Design the round middle key of a five-key pad on a toy robot's belly. A child of three presses it, and should find it by touch among its neighbours. Depths are measured forward from the shell's inner face round the key's window.

- Window: 13.9 mm across at the back, narrowing slightly through 6 mm of shell. The key goes in from behind and can't be pulled out.
- Four neighbouring keys surround it. Their inner edges, flanges included, lie 8.8 mm from its axis. Their faces lie on a shallow barrel whose crown is 12 mm forward, on this key's axis. Its radius is 44 mm across the belly and 92 mm up and down.
- Behind it is a silicone dome, 5.4 mm across at its top, which lies 1.7 mm behind the datum. The dome closes its contact after 1 mm of travel and returns the key.
- Use is indoors, with sticky fingers.
- 100,000 a year.

The key is a hollow cap in blue ABS, moulded so that the colour can't wear off.

Its body is 13.4 mm across, which leaves 0.25 mm a side in the window, and it narrows at nearly the same angle as the window, so the gap stays even. A flange 16.4 mm across and 1.2 mm thick stays behind the shell and keeps the key in. It clears the neighbours by 0.6 mm.

The face stands 12.8 mm forward, 0.8 mm proud of the barrel that the others lie on, so that a finger finds it. Its edge is rounded by 0.6 mm.

A solid plug this deep would sink as it cools. The cap therefore has a 1.3 mm side wall and a 1.5 mm face. A 3 mm stem down the middle carries the press to the dome. A solid one would be 3.3 mm thick where it meets the 1.5 mm face, and would leave a sink mark in the middle of that face. The stem is therefore a cross of two ribs, 3 mm wide and 0.6 mm thick at the dome, and 0.88 mm thick at the face. It touches the dome with 0.2 mm of preload, to keep every key from rattling: the silicone can vary by 0.1 mm, and the key and the shell by 0.05 mm each, which makes 0.2 mm. With a preload of only 0.04 mm, a key could be 0.16 mm loose. The contact closes after 0.8 mm of the key's travel.

The model, in build123d:

```python
"""Key centre. The shell's inner face, from which depths are measured, lies at y = -33, and forward is -y. The key's axis runs along y at x = 0, z = 94.5; z is up."""

import math
from build123d import *

DRAFT = 1.0
PAD_Z = 94.5
KEY_FACE = -45
KEY_SEAT = -33
KEY_FLANGE = 1.2
KEY_CENTRE_R = 6.7
KEY_WALL = 1.3
KEY_PRELOAD = 0.2  # by which the stem presses the dome in at rest
STEM_W, STEM_T = 3, 0.6  # each rib of the stem's cross, at the dome; thin, so that the face doesn't sink
DOME_H = 4.8
BOARD_Y = -26.5


def prism(face, plane, length, draft=DRAFT):
    """A face, extruded from a plane and narrowing on its way."""
    face = face if face.normal_at().Z > 0 else -face
    solid = Solid.extrude(face, (0, 0, length))
    if draft:
        solid = solid.draft([wall for wall in solid.faces() if abs(wall.normal_at().Z) < 0.5], Plane.XY, draft)
    return plane * solid


def deep(face, y0, y1, draft=DRAFT):
    """An outline in x and z, extruded from y0 to y1 and narrowing on its way."""
    solid = prism(face, Plane.XZ, abs(y1 - y0), draft)
    return Pos(0, y0, 0) * (solid.mirror(Plane.XZ) if y1 > y0 else solid)


def rib(x0, x1, z0, z1, tip, root, draft=0.6):
    """A rib of that size at its tip, which thickens along y toward its root."""
    more = abs(root - tip) * math.tan(math.radians(draft))
    x0, x1, z0, z1 = x0 - more, x1 + more, z0 - more, z1 + more
    return deep(Face(Wire.make_polygon([(x0, z0, 0), (x1, z0, 0), (x1, z1, 0), (x0, z1, 0)])), root, tip, draft)


def disc(radius, x=0, y=0):
    return Face(Wire.make_circle(radius, Plane((x, y, 0))))


def key_crown(less=0.0):
    """The barrel that the faces of the sector keys lie on; the centre key stands a little proud of it."""
    return Solid.make_torus(48, 44 - less, Plane((0, KEY_FACE + 92, PAD_Z), x_dir=(0, 1, 0), z_dir=(1, 0, 0)))


def key_cap(face, hollow, flange, stem, crown=0.0):
    back = KEY_SEAT + KEY_FLANGE
    with BuildPart() as key:
        add(deep(face, KEY_SEAT, -50, 0.6) & key_crown(-crown))
        fillet(key.faces().filter_by(GeomType.TORUS)[0].edges(), 0.6)
        add(deep(flange, KEY_SEAT, back, 0))
        add(deep(hollow, back, -50, 0.6) & key_crown(KEY_WALL + 0.2 - crown), mode=Mode.SUBTRACT)
        for wide, high in ((STEM_W, STEM_T), (STEM_T, STEM_W)):
            add(rib(stem[0] - wide / 2, stem[0] + wide / 2, stem[1] - high / 2, stem[1] + high / 2, BOARD_Y - DOME_H + KEY_PRELOAD, -50) & key_crown(0.7 - crown))
    return key.part


result = key_cap(*[disc(KEY_CENTRE_R + by, 0, PAD_Z) for by in (0, -KEY_WALL, 1.5)], (0, PAD_Z), 0.8)
```
